In a robot elbow's planetary reducer, three stepped planets are loaded at one end by the output ring and tend to tip inward. A free-running wheel in their middle has to hold them apart. It transmits no torque.

- Planets: small steps of 15 teeth, module 0.7, 25° pressure angle, on an orbit of radius 11.55 mm.
- Centre: the driven sun's smooth hub, 7.4 mm across, turning about 30 % faster than this wheel. The end face of the sun's teeth is the datum, height 0.
- The planets' big steps, 6.93 mm in tip radius, end at height −0.2.
- A spacer plate lies above, at height 10.6.
- Each planet presses inward with up to 40 N.
- It is slid into mesh by hand, in silicone grease; the gears may reach 60 °C.
- One for each arm, 50 arms a year.

The tooth count follows from the orbit: 2 × 11.55 / 0.7 − 15 = 18 teeth. They are 9.8 mm long, nearly the whole height on offer, which gives the planets a long line to lean on.

Below the teeth a collar 10.7 mm across rests on the sun. It keeps the idler's teeth 0.65 mm clear of the planets' big steps, which pass under them, and itself clears those steps by 0.2 mm. The wheel is 10.25 mm high in all, so 0.35 mm of end play is left.

The bore is 7.7 mm, 0.3 over the hub. The three planets centre the wheel, and the hub only catches it. The teeth have a lead-in at the collar end, which enters the planets first.

It is printed in PETG for the heat, teeth on the bed and collar upward, so no tooth hangs over air.

CAD program (FreeCAD, mm):

```python
"""Medium idler, drawn as it runs, collar down; the brief's height 0 is at z = -18.7."""

import math

import FreeCAD as App
import Part
from FreeCAD import Vector

FIT = 0.2  # between printed pieces that push together
EDGE = 0.5  # lead-in and bed chamfers
IDLER = 18
PRESSURE_ANGLE, ADDENDUM, DEDENDUM, BACKLASH = 25, 0.9, 1.2, 0.16
MODULE, CAP, SKIRT, LEDGE, HUB = 0.7, -8.2, -18.2, -18.7, 7.4
TOOTH_LEAD_IN = 0.6  # modules, at the tooth ends that slide into mesh
END_PLAY = 0.2  # over the gears
RUN_PLAY = 0.3  # on diameter, where printed pieces turn on each other


def polar(r, angle, z=0):
    return Vector(r * math.cos(math.radians(angle)), r * math.sin(math.radians(angle)), z)


def turned(*corners):
    """A solid turned about the z axis, from (radius, height) corners."""
    points = [Vector(r, 0, z) for r, z in corners]
    face = Part.Face(Part.makePolygon(points + points[:1]))
    return face.revolve(Vector(0, 0, 0), Vector(0, 0, 1), 360)


def rod(d, low, high):
    return Part.makeCylinder(d / 2, high - low, Vector(0, 0, low))


def taper(d_low, d_high, low, high):
    return Part.makeCone(d_low / 2, d_high / 2, high - low, Vector(0, 0, low))


def tooth_lead_in(module, teeth, z, end):
    """Breaks the tips at the end of the teeth at height z; end: 1 for an upper end, -1 for a lower one."""
    size = TOOTH_LEAD_IN * module
    tip = module * (teeth / 2 + ADDENDUM)
    return turned((tip - size, z), (tip + size, z), (tip + size, z - 2 * end * size))


def gear(module, teeth, low, high):
    """An involute wheel with a tooth on +x."""
    involute = lambda a: math.tan(a) - a
    pitch, angle = module * teeth / 2, math.radians(PRESSURE_ANGLE)
    base = pitch * math.cos(angle)
    root, tip = pitch - module * DEDENDUM, pitch + module * ADDENDUM
    thick = (math.pi * module - BACKLASH) / 2
    start = max(root, base)
    flank = [
        (r, math.degrees(thick / 2 / pitch + involute(angle) - involute(math.acos(base / r))))
        for r in (start, (2 * start + tip) / 3, tip)
    ]
    foot = flank[0][1]
    step = 360 / teeth
    edges = []
    for i in range(teeth):
        turn = i * step
        right = [polar(r, turn - a, low) for r, a in flank]
        left = [polar(r, turn + a, low) for r, a in flank]
        root_right = polar(root, turn - foot, low)
        root_left = polar(root, turn + foot, low)
        root_middle = polar(root, turn + step / 2, low)
        root_next = polar(root, turn + step - foot, low)
        edges += [
            Part.LineSegment(root_right, right[0]).toShape(),
            Part.Arc(*right).toShape(),
            Part.LineSegment(right[-1], left[-1]).toShape(),
            Part.Arc(*reversed(left)).toShape(),
            Part.LineSegment(left[0], root_left).toShape(),
            Part.Arc(root_left, root_middle, root_next).toShape(),
        ]
    return Part.Face(Part.Wire(edges)).extrude(Vector(0, 0, high - low))


top = CAP - END_PLAY
wheel = gear(MODULE, IDLER, SKIRT, top)
wheel = wheel.cut(tooth_lead_in(MODULE, IDLER, SKIRT, -1))
collar = rod(MODULE * (IDLER - 2 * DEDENDUM) - FIT, LEDGE + 0.05, SKIRT)
wheel = wheel.fuse(collar).removeSplitter()
wheel = wheel.cut(rod(HUB + RUN_PLAY, LEDGE, top))
wheel = wheel.cut(taper(HUB + RUN_PLAY, HUB + RUN_PLAY + 2 * EDGE, top - EDGE, top))

result = wheel
Part.show(result)
```
